- Last link of an underwater arm, and gear case for wrist and jaws. It floods, in sea water.
- Datum: the elbow's axis. x runs along the link, z along that axis.
- Elbow fork: slot 26 mm wide in z, from x 40 to 52. Two 6 mm shoulder screws at x 46, y ±15. Up to 15 N m.
- Two servos on the −z side, at x 70 (jaws) and 118 (wrist): 44 mm square flange, 27 mm pilot, M3 on a 36 mm square.
- Jaw crank: two 15 x 24 x 5 mm bearings at z −30 and −13, up to 570 N. It moves a slider 27.8 mm wide along x.
- Wrist: a mitre pair 26 mm across turns a 12 mm spindle on x, in two 14 mm bushes, 11 mm long, at x 141 and 168.
- A cover closes the +z side at z 20, on four M3 screws at x 60 and 146, y ±18.
- The M3 screw that links the slider to the jaws has a 5.5 mm head. It goes in along x from the elbow's end, through the tenon, and its key follows it, before the slider is fitted.
- The gears need grease now and then.
- Five a year.

Weight out here costs torque at every joint behind it, and the case is always wet. Acetal is half as dense as aluminium, does not corrode and mills cleanly, so I mill the link from one block, 128 mm long and 44 mm wide.

A tenon fills the fork's slot with 0.1 mm of play. At 15 N m each shoulder screw presses with 15 / 0.030 = 500 N on 6 x 25.9 mm, about 3 MPa.

A pocket 28 mm wide, open to the cover, guides the slider and clears the gears by 1 mm a side. Its floor is at z −9 over the crank and drops to −18 under the mitre pair. The crank's bearings need more depth than the link has, so a square housing stands out to z −34 and carries the jaw servo on its end. The servo thus only turns the crank and takes none of its side load.

The nose narrows to 26 mm round a 27 mm long bore for the two bushes. A plugged 5 mm hole beside the gears lets grease in.

The part in CadQuery (millimetres):

```python
"""Forearm. Flooded gear case for the wrist's mitre pair and the jaws' crank and slider; the jaw servo stands off on the crank's bearing housing."""

import cadquery as cq

SPIGOT = 0.1  # off the tenon's thickness
LEAD_IN = 0.5
PITCH = {3: 0.5, 4: 0.7, 5: 0.8, 6: 1.0, 8: 1.25, 10: 1.5, 16: 1.5, 20: 1.5, 22: 1.5}
CORE = {3: 2.5, 4: 3.3, 5: 4.2, 6: 5.0, 8: 6.8, 10: 8.5, 16: 14.5, 20: 18.5, 22: 20.5}
ARM_BUSH = 14
WET_BEARING = (24, 5)
YOKE_HALF = 22
YOKE_WEB = (32, 40)
TENON_HALF, TENON_END, TENON_PIN, TENON_PINS = 13, 52, 6, [(46, -15), (46, 15)]  # the forearm's tenon in the yoke
TENON_REBATE = (TENON_HALF - SPIGOT / 2, YOKE_HALF + 0.2)
FOREARM_END, FOREARM_HALF, FOREARM_POCKET, FOREARM_COVER_T = 168, 22, (54, 141, 14), 2
GREASE_PLUG = (108, -FOREARM_HALF, 0)
FOREARM_COVER_HOLES = [(x, y) for x in (60, 146) for y in (-18, 18)]
JAW_SERVO_X, WRIST_SERVO_X, HAND_SERVO_PILOT, HAND_SERVO_BOLTS = 70, 118, 27, 36
CRANK_SEAT, CRANK_BEARING_ZS, CRANK_FLOOR, CRANK_FLOOR_X, JAW_SERVO_Z = WET_BEARING[0] - 0.05, (-30, -13), -9, 88, -34
X, Y, Z = cq.Vector(1, 0, 0), cq.Vector(0, 1, 0), cq.Vector(0, 0, 1)


def square_of(side, z=0.0, x=0.0):
    return [(x + a * side / 2, b * side / 2, z) for a in (-1, 1) for b in (-1, 1)]


def block(xs, ys, zs, radius=0.0):
    """A box between the given limits, with rounded upright edges."""
    body = cq.Workplane("XY", origin=(sum(xs) / 2, sum(ys) / 2, sum(zs) / 2)).box(
        abs(xs[1] - xs[0]), abs(ys[1] - ys[0]), abs(zs[1] - zs[0])
    )
    return body.edges("|Z").fillet(radius) if radius else body


def drill(body, points, out, d, depth, lead_in=0.0):
    """Holes into a face that looks toward out."""
    for p in points:
        body = body.cut(cq.Workplane(obj=cq.Solid.makeCylinder(d / 2, depth, cq.Vector(p), out * -1)))
        if lead_in:
            cone = cq.Solid.makeCone(d / 2 + lead_in, d / 2, lead_in, cq.Vector(p), out * -1)
            body = body.cut(cq.Workplane(obj=cone))
    return body


def tap(body, points, out, d, depth):
    """Blind threads, with the core hole two pitches deeper."""
    body = drill(body, points, out, CORE[d], depth + 2 * PITCH[d])
    return drill(body, points, out, d, depth)


half, (start, end, side), top, tenon = FOREARM_HALF, FOREARM_POCKET, FOREARM_HALF - FOREARM_COVER_T, TENON_REBATE[0]

part = (
    cq.Workplane("XY", origin=(0, 0, -half))
    .polyline([(YOKE_WEB[1], -half), (152, -half), (FOREARM_END, -13), (FOREARM_END, 13), (152, half), (YOKE_WEB[1], half)])
    .close()
    .extrude(half + top)
    .edges("|Z")
    .fillet(3)
    .union(block((JAW_SERVO_X - half, JAW_SERVO_X + half), (-half, half), (JAW_SERVO_Z, -half), 4))
    .cut(block((start, end), (-side, side), (CRANK_FLOOR, top), 4.5))
    .cut(block((CRANK_FLOOR_X, end), (-side, side), (4 - half, top), 4.5))
)
part = drill(part, [(JAW_SERVO_X, 0, CRANK_FLOOR)], Z, CRANK_SEAT, CRANK_FLOOR - CRANK_BEARING_ZS[0], 0.3)
part = drill(part, [(JAW_SERVO_X, 0, CRANK_FLOOR)], Z, WET_BEARING[0] - 3, CRANK_FLOOR - JAW_SERVO_Z)
for x, z, depth in ((JAW_SERVO_X, JAW_SERVO_Z, 2), (WRIST_SERVO_X, -half, 4)):
    part = drill(part, [(x, 0, z)], Z * -1, HAND_SERVO_PILOT, depth, LEAD_IN)
    part = tap(part, square_of(HAND_SERVO_BOLTS, z, x), Z * -1, 3, 9)
part = tap(part, [(x, y, top) for x, y in FOREARM_COVER_HOLES], Z, 3, 9)
for s in (-1, 1):
    part = part.cut(block((YOKE_WEB[1], TENON_END), (-half, half), [s * z for z in TENON_REBATE]))
part = drill(part, [(x, y, tenon) for x, y in TENON_PINS], Z, TENON_PIN, 2 * tenon, 0.3)
part = drill(part, [(YOKE_WEB[1], 0, 0)], X * -1, 6, start - YOKE_WEB[1])
part = drill(part, [GREASE_PLUG], Y * -1, 5, half - side)  # the wrist's gears are greased through it
part = drill(part, [(FOREARM_END, 0, 0)], X, ARM_BUSH, FOREARM_END - end, LEAD_IN)

result = part
```
